- Stands over an opening in a robot's floor plate. It holds one camera that looks down and a mast for another that looks up.
- Datum: the floor plate's top, at the opening's centre.
- Opening: 88 mm along x, 140 mm along y. M4 threads in the floor at (±62, 0).
- Lower camera: a ring 84 mm across and 10 mm thick, its upper face at height 30, with a barrel up to 31.4 mm wide that rises from it. Four M4 screws enter from below at (±30, ±18). It must come out downward.
- Mast: steel tube, 35 mm outside and 32 mm inside, on the axis from height 32.
- A drum turns above, its underside at height 36.4.
- Both cameras weigh 210 g together; the robot brakes gently.
- 1,000 a year.

The camera needs a roof over it, open below, with feet beside the opening. A strip bent to a hat gives that in one piece. The load is small, so 2 mm DC01 is enough, and steel lets the mast be welded on.

The legs are 92 mm apart inside, 4 mm clear of the ring on each side, and the feet reach out to the floor's threads. The top is at height 32 with its underside at 30, where the ring seats. A 32 mm hole lets the barrel rise into the mast.

Two millimetres of sheet are too thin for good M4 threads, so four clinch nuts are pressed in from above. They stand 2 mm high and leave 2.4 mm under the drum. The 56 mm width gives their holes room at the edges. The stand is zinc plated after welding.

CAD program (CadQuery, mm):

```python
"""Camera stand."""

import cadquery as cq

FLOOR_Z = 25
FLOOR_T = 6
FLOOR_TOP = FLOOR_Z + FLOOR_T
CAMERA_SPAN = 92
CAMERA_W = 56
CAMERA_FOOT = 62
STAND_TOP = 63
CLINCH_HOLE = {4: 5.4, 5: 6.4}  # self-clinching nuts
MAST_D = 35
MAST_WALL = 1.5
TRAY_SHEET = 2


def corners(x, y):
    return [(x, y), (-x, y), (-x, -y), (x, -y)]


CLEAR = {3: 3.4, 4: 4.5, 5: 5.5, 6: 6.6, 8: 9, 10: 11}

STAND_SPOTS = [(0, CAMERA_FOOT), (0, -CAMERA_FOOT)]
STAND_H = STAND_TOP - FLOOR_TOP
STAND_IN = CAMERA_SPAN / 2
STAND_OUT = STAND_IN + TRAY_SHEET
STAND_END = CAMERA_FOOT + 9
STAND_PROFILE = [
    (-STAND_END, 0),
    (-STAND_IN, 0),
    (-STAND_IN, STAND_H - TRAY_SHEET),
    (STAND_IN, STAND_H - TRAY_SHEET),
    (STAND_IN, 0),
    (STAND_END, 0),
    (STAND_END, TRAY_SHEET),
    (STAND_OUT, TRAY_SHEET),
    (STAND_OUT, STAND_H),
    (-STAND_OUT, STAND_H),
    (-STAND_OUT, TRAY_SHEET),
    (-STAND_END, TRAY_SHEET),
]
LIGHT_SPOTS = corners(18, 30)

stand = cq.Workplane("XZ").polyline(STAND_PROFILE).close().extrude(CAMERA_W / 2, both=True)

# Bends with an inside radius of one and a half thicknesses
stand = (
    stand.edges("|Y")
    .filter(lambda e: abs(e.Center().x) < CAMERA_FOOT and 0.1 < e.Center().z < STAND_H - 0.1)
    .fillet(1.5 * TRAY_SHEET)
)
stand = (
    stand.edges("|Y")
    .filter(
        lambda e: abs(e.Center().x) < CAMERA_FOOT
        and (e.Center().z < 0.1 or e.Center().z > STAND_H - 0.1)
    )
    .fillet(2.5 * TRAY_SHEET)
)

stand = (
    stand.copyWorkplane(cq.Workplane("XY", origin=(0, 0, STAND_H)))
    .pushPoints([(0, 0)])
    .hole(MAST_D - 2 * MAST_WALL, TRAY_SHEET)
    .copyWorkplane(cq.Workplane("XY", origin=(0, 0, TRAY_SHEET)))
    .pushPoints([(y, x) for x, y in STAND_SPOTS])
    .hole(CLEAR[4], TRAY_SHEET)
    .copyWorkplane(cq.Workplane("XY", origin=(0, 0, STAND_H)))
    .pushPoints([(y, x) for x, y in LIGHT_SPOTS])
    .hole(CLINCH_HOLE[4], TRAY_SHEET)
)

result = stand
```
